Two grab handles dress the front of a toy turret, one on each side. Children will lift the tank by them.

- Each handle bridges from a thin ledge at the front up to a flat seat on the dome.
- The ledge has a slot of 5.1 x 2.0 mm right through its 2.3 mm thickness.
- The seat lies 11.8 mm above the ledge's top. Its hole, 2.5 mm across and free to 3.4 mm deep, is 18.5 mm behind the slot's middle. A pocket 6.4 mm wide surrounds it, open to the front; its rear wall is 3.1 mm behind the hole's middle.
- Dome and ledge are ABS.
- One handle may have to bear 20 N upward at mid-span, when the tank is snatched up.
- No loose parts, no sharp edges, no visible fixings from above.
- One piece should fit left and right: 200,000 a year.

To serve both sides the handle must be symmetrical about its middle plane, so I part the mould there and lay the handle on its side. Nothing is undercut.

It is ABS like the turret, so solvent cement can join them without screws. A foot of 4.9 x 1.9 mm passes through the ledge's slot and shows 1.9 mm below it. A 2.4 mm peg, 3 mm long, goes into the hole in the seat. Both only locate the handle and give the cement some area.

The bar is 6.2 mm wide, to fill the pocket, and about 1.9 mm thick, thinning to 1.1 mm at the seat. Taken as a simple beam of 22 mm between foot and peg, 20 N in the middle gives 110 N mm. Over a section modulus of 3.6 mm³, with the edges rounded, that is about 31 MPa, below what ABS yields at. The thin end lies near the peg, where the moment is small, and is stressed no more. The cemented joints have still to be pulled in a test.

With square edges the handle would miss the call for no sharp edges, just where children grip it. So every edge that stays exposed, on the bar and on the foot, is rounded to 0.4 mm; only edges closed in by the ledge or the dome stay square. The thin end has room for little more, and the bar loses only some 3% of its section modulus. The foot's upright edges are rounded through the slot too, which takes nearly a quarter of its flat flanks from the cement. So are the bar's long lower edges on the seat, which narrows its flat underside there from 6.2 to 5.4 mm: the pull test needs handles with rounded edges.

The part in CadQuery (millimetres):

```python
"""Turret handle. Lies on its side: X runs to the rear, Y up, and Z across from its middle plane.

The origin lies off the part: the ledge's top is at Y = 53.6, and the middle of its slot at X = 26.05.
BROW_Z holds the heights of the ledge's underside and top; the foot shows under the ledge.
"""

import math
import cadquery as cq

DRAFT = 1.0

BROW_Z = (51.3, 53.6)
HANDLE_W = 6.2
HANDLE_FOOT = (25.1, 27)
HANDLE_SEAT = 65.4
HANDLE_PEG, HANDLE_PEG_D = 44.6, 2.4
EDGE_R = 0.4  # on every edge that stays exposed


def slope(degrees):
    return math.tan(math.radians(degrees))


def rect(x0, x1, y0, y1):
    return [(x0, y0), (x1, y0), (x1, y1), (x0, y1)]


def grown(corners, by):
    """A polygon, taken anticlockwise, with each side moved outward."""
    out = []
    for a, p, b in zip(corners[-1:] + corners[:-1], corners, corners[1:] + corners[:1]):
        u = (cq.Vector(*p) - cq.Vector(*a)).normalized()
        v = (cq.Vector(*b) - cq.Vector(*p)).normalized()
        k = by / (1 + u.dot(v))
        out.append((p[0] + k * (u.y + v.y), p[1] - k * (u.x + v.x)))
    return out


def between(a, b):
    """The solid with flat sides between two polygons in space."""
    outlines = [a, b] + [[a[k - 1], a[k], b[k], b[k - 1]] for k in range(len(a))]
    faces = [cq.Face.makeFromWires(cq.Wire.makePolygon(f, close=True)) for f in outlines]
    return cq.Solid.makeSolid(cq.Shell.makeShell(faces))


def pad(outline, z0, z1, draft=DRAFT):
    """A drafted pad: the outline lies at z0, and it narrows toward z1."""
    end = -abs(z1 - z0) * slope(draft)
    return cq.Workplane(obj=between([(*p, z0) for p in outline], [(*p, z1) for p in grown(outline, end)]))


end = HANDLE_PEG + 3
frame = [
    (24.6, BROW_Z[1]),
    (27.6, BROW_Z[1]),
    (27.4, 56.6),
    (33.6, 63.6),
    (HANDLE_PEG - 3.1, HANDLE_SEAT),
    (end, HANDLE_SEAT),
    (end, HANDLE_SEAT + 1.7),
    (32.6, 65.6),
    (25.4, 57.2),
]
foot = rect(*HANDLE_FOOT, 49.4, BROW_Z[1] + 1)
outer = frame[6:] + foot[:2]  # the side view's corners that stay exposed


def exposed(edge):
    x, y, z = edge.Center().toTuple()
    # not where the bar stands on the ledge
    return abs(y - BROW_Z[1]) > 0.5 and (z > 2 or min(math.dist((x, y), at) for at in outer) < 0.2)


peg = (
    cq.Workplane("XZ", origin=(HANDLE_PEG, HANDLE_SEAT + 0.5, 0))
    .circle(HANDLE_PEG_D / 2)
    .extrude(3.5)
)

handle = (
    pad(frame, 0, HANDLE_W / 2)
    .union(pad(foot, 0, 2.45))
    .edges()
    .filter(exposed)
    .fillet(EDGE_R)
    .mirror("XY", union=True)  # the other half
    .union(peg)
)

result = handle
```
